Between a robot's last joint and its tool flange sits an elastic body whose strain shows the load on the tool. Strain gauges are bonded to it.

1. The joint's bracket has an 84 mm bore with a flat seat from 66 mm outward, and six M4 threads on a 74 mm circle, the first at 30°.
2. The tool flange rests on a 34 mm pad, 8 mm above that seat. It has an 8 mm pilot in the middle, 3 mm long. Six M4 screws come down on a 21 mm circle, the first at 30°, and two 4 mm dowels stand at 14 mm radius, at 0 and 120°.
3. Outside the pad, the flange is 0.7 mm higher.
4. It carries 123 N and 15 Nm without lasting change.
5. A side force of 1 N must give about one microstrain at the gauges.
6. Forces and moments in all directions must be separable.
7. 5,000 are needed a year.

One piece avoids joints that creep and shift the reading. I use 7075-T6 for its high elastic limit. A disc is turned 8 mm thick, then three windows and three slots are milled through it.

That leaves a 34 mm hub on three spokes, 6 mm wide. Rigidly held, the spokes along a side force would carry it by stretching, which strains them very little. So each spoke ends on a cross blade 1.2 mm thick, in front of a slot 24 mm long. The blades give along the spokes, and a side force bends the other spokes instead. The gauges go next to the hub, where bending is greatest.

At 15 Nm the most loaded spoke carries about 2 x 15/(3 x 0.029) = 345 N. Over 12 mm that gives about 65 MPa at the hub, well inside the elastic range. Window corners have 2.2 mm radii.

The outer screw heads are sunk 4 mm, so they stay below the flange.

The part in CadQuery (millimetres):

```python
"""Force sensor. A hub on three spokes, whose strain gives the load on the tool. The blades give way along the spokes, so that a side force bends these.
z points toward the tool, and the seat in the joint's bracket lies at z = 90."""

from math import cos, radians, sin
import cadquery as cq

CLEAR = {2: 2.2, 3: 3.4, 4: 4.5, 5: 5.5, 6: 6.6}  # ISO 273
WIDE_SLIP = 0.04
LEAD = 0.4  # lead-in chamfer
SENSOR_AT = 90
SENSOR_END = 98
SENSOR_RADIUS, SENSOR_RING, SENSOR_HUB, SPOKE, SENSOR_SCREWS, HUB_SCREWS = 42, 32, 17, 6, 37, 10.5
BLADE_AT, BLADE, BLADE_SLOT, BLADE_SLOT_LENGTH, SPOKE_ROOT = 29, 1.2, 3, 24, 2.2  # each spoke ends on a thin cross blade
SENSOR_SEAT = 94
HUB_DOWELS = 14
HUB_DOWEL = 4
HUB_DOWEL_ANGLES = (0, 120)


def polar(radius, angle):
    return radius * cos(radians(angle)), radius * sin(radians(angle))


def sensor_body():
    return (
        cq.Workplane("XY", origin=(0, 0, SENSOR_AT))
        .circle(SENSOR_RADIUS - WIDE_SLIP)
        .circle(4)
        .extrude(SENSOR_END - SENSOR_AT)
        .faces(">Z")
        .edges()
        .chamfer(LEAD)
        .faces("<Z")
        .edges(cq.selectors.RadiusNthSelector(-1))
        .chamfer(0.6)
    )


def sensor_windows(corner=SPOKE_ROOT):
    base = cq.Workplane("XY", origin=(0, 0, SENSOR_AT))
    height = SENSOR_END - SENSOR_AT
    spokes = base.polarArray(SENSOR_RING / 2 + 2, 0, 360, 3).rect(SENSOR_RING, SPOKE).extrude(height)
    blades = base.polarArray(BLADE_AT + SENSOR_RING / 2, 0, 360, 3).rect(SENSOR_RING, SENSOR_RING).extrude(height)
    return (
        base.circle(SENSOR_RING)
        .circle(SENSOR_HUB)
        .extrude(height)
        .cut(spokes)
        .cut(blades)
        .edges("|Z")
        .fillet(corner)
    )


blade_slots = (
    cq.Workplane("XY", origin=(0, 0, SENSOR_AT))
    .polarArray(BLADE_AT + BLADE + BLADE_SLOT / 2, 0, 360, 3)
    .slot2D(BLADE_SLOT_LENGTH, BLADE_SLOT, 90)
    .extrude(SENSOR_END - SENSOR_AT)
)

sensor = (
    sensor_body()
    .cut(sensor_windows())
    .cut(blade_slots)
    .faces(">Z")
    .workplane(origin=(0, 0, SENSOR_END))
    .polarArray(SENSOR_SCREWS, 30, 360, 6)
    .cboreHole(CLEAR[4], 2 * 3.75, SENSOR_END - SENSOR_SEAT)
    .pushPoints([polar(HUB_DOWELS, a) for a in HUB_DOWEL_ANGLES])
    .cboreHole(HUB_DOWEL - 0.2, HUB_DOWEL, HUB_DOWEL, HUB_DOWEL + 1)
    .polarArray(HUB_SCREWS, 30, 360, 6)
    .hole(4)
)

result = sensor
```
